So that a breaker can trip with its control supply dead, the 60 x 15 mm bar of each pole passes through a transformer, whose core links the bar's 1,250 A at 50 Hz to a winding of 3,000 turns. The case has a channel 9.7 mm wide and 23.7 mm deep round an inner wall of 64.1 x 19.1 mm; the winding takes 2.4 mm on every side of the core, and a measuring coil 6.2 mm high lies above it. At rated current the winding must give 0.42 A at about 22 V, 12 V for the trip unit and 10 V for its own resistance, and it must already feed the unit at a fifth of that current; saturation in a fault is allowed, as the other coil measures, and 60,000 cores are needed a year.

What counts is enough flux for 22 V and little current wasted on magnetising, since at a fifth of rated current only 250 ampere-turns are available. A closed ring wound from grain-oriented strip suits both: the flux follows the grain all the way round and meets no air gap.

The section is 4.5 x 9 = 40.5 mm². With 3,000 turns at 50 Hz it gives 4.44 x 50 x 3,000 x 40.5 x 10⁻⁶ = 27 V per tesla, so 22 V takes about 0.8 T, far from saturation.

The ring is oblong like the bar. Its window of 69.3 x 24.3 mm leaves 2.6 mm to the case's inner wall, for 2.4 mm of winding. Rounded corners, 4.9 mm in radius inside, let the strip be wound without a kink. The strip is 0.27 mm thick, which keeps eddy currents low; a weld holds its end, and an epoxy coat protects the enamelled wire from the steel's edges.

CAD program (build123d, mm):

```python
"""Transformer core."""

from build123d import *

CT_WINDOW = (61.5, 16.5)
CT_BUILD = 12.3
CT_WALL = 1.3
CT_STRIP = 9
CT_WINDING = 2.4


def level(z=0, way=1):
    return Plane(origin=(0, 0, z), x_dir=(1, 0, 0), z_dir=(0, 0, way))


def transformer_ring(z, inset):
    """The transformer's face, drawn in by inset from its outside and from its window."""
    wide, high = CT_WINDOW
    with BuildSketch(level(z)) as ring:
        RectangleRounded(wide + 2 * (CT_BUILD - inset), high + 2 * (CT_BUILD - inset), CT_BUILD + 1 - inset)
        RectangleRounded(wide + 2 * inset, high + 2 * inset, 1 + inset, mode=Mode.SUBTRACT)
    return ring.sketch


with BuildPart() as core:
    extrude(transformer_ring(CT_WALL + CT_WINDING, CT_WALL + 0.2 + CT_WINDING), CT_STRIP)

result = core.part
```
